A trim piece closes the top of a white motor cover on a clinic robot, where staff see it and wipe it with disinfectant.
- It rests on an aluminium plate, round in front with a radius of 107 mm.
- The motor's flange rises 18 mm from that plate and is 178 across.
- A crank on the motor's hub turns 48 mm above the plate and reaches 177 mm from the axis. A second motor hangs close over it.
- The moulded cover comes up from below round the plate. Its rim is 222 across and ends 0.3 mm below the plate's face; the piece must hide that rim.
- The plate offers four M3 threads, 9 deep, on a 98 mm radius, at 45° to the machine's axes.
- No load beyond a hand's touch. It must come off for service.
- 60 a year.

Flat, unloaded and needed only 60 times a year, this is a job for sheet. I have it routed from white 3 mm ABS, which matches the cover beside it and stands up to wiping. A laser would melt and discolour the edge that staff see, and draws poisonous fumes from ABS.

The outside is 222 mm, the same as the cover's rim, so the two edges line up. From above the ring hides both the rim and the narrow step between rim and plate. The bore is 179 mm, 0.5 mm clear of the flange all round, so each half slides on without a press fit and leaves only a thin line.

Two holes of 3.4 mm in each half take M3 button-head screws into the plate. I leave out countersinks: a flat underhead does not wedge the plastic apart, and 3 mm of ABS is thin for a cone.

The ring is in two halves, front and rear, so that it comes off for service. A closed ring would be caught under the crank, which reaches 87.5 mm beyond the bore, and would be free only once the two motors are parted. Each half is routed to a full half circle so that their ends meet at the left and right; a gap there would bare the cover's rim. With its two screws out, the front half slides out forward, and the rear one is turned round the flange and follows it. Both are the same piece, so 120 are routed a year.

The part in CadQuery (millimetres):

```python
"""Lower collar, front half; the rear half is the same piece, turned by 180 degrees. z = 0 is the top of the motor's flange; the ring lies on the plate, at z = -18."""

import math
import cadquery as cq

FLANGE_D = 178
FLANGE_T = 18
COVER_D = 222
COVER_T = 3
COLLAR_BOLT_R = 98
METRIC = {3: (0.5, 3.4, 5.5, 5.7, 2.5), 4: (0.7, 4.5, 7, 7.6, 3), 5: (0.8, 5.5, 8.5, 9.5, 4), 6: (1, 6.6, 10, 10.5, 5), 8: (1.25, 9, 13, 14, 6), 10: (1.5, 11, 16, 17.5, 8), 12: (1.75, 13.5, 18, 21, 10)}
CLEAR = {d: row[1] for d, row in METRIC.items()}


def polar(r, angle, centre=(0, 0)):
    return centre[0] + r * math.cos(math.radians(angle)), centre[1] + r * math.sin(math.radians(angle))


def ring_of(r, count, start=0):
    return [polar(r, start + 360 * k / count) for k in range(count)]


COLLAR_BOLT_AT = ring_of(COLLAR_BOLT_R, 4, 45)

outer_r = COVER_D / 2
inner_r = FLANGE_D / 2 + 0.5

collar = (
    cq.Workplane("XY", origin=(0, 0, -FLANGE_T))
    # the half toward -y, which slides out under the crank
    .moveTo(-outer_r, 0)
    .threePointArc((0, -outer_r), (outer_r, 0))
    .lineTo(inner_r, 0)
    .threePointArc((0, -inner_r), (-inner_r, 0))
    .close()
    .extrude(COVER_T)
)
collar = collar.cut(
    cq.Workplane("XY", origin=(0, 0, -FLANGE_T))
    .pushPoints(COLLAR_BOLT_AT[2:])  # the front two
    .circle(CLEAR[3] / 2)
    .extrude(COVER_T)
)

result = collar
```
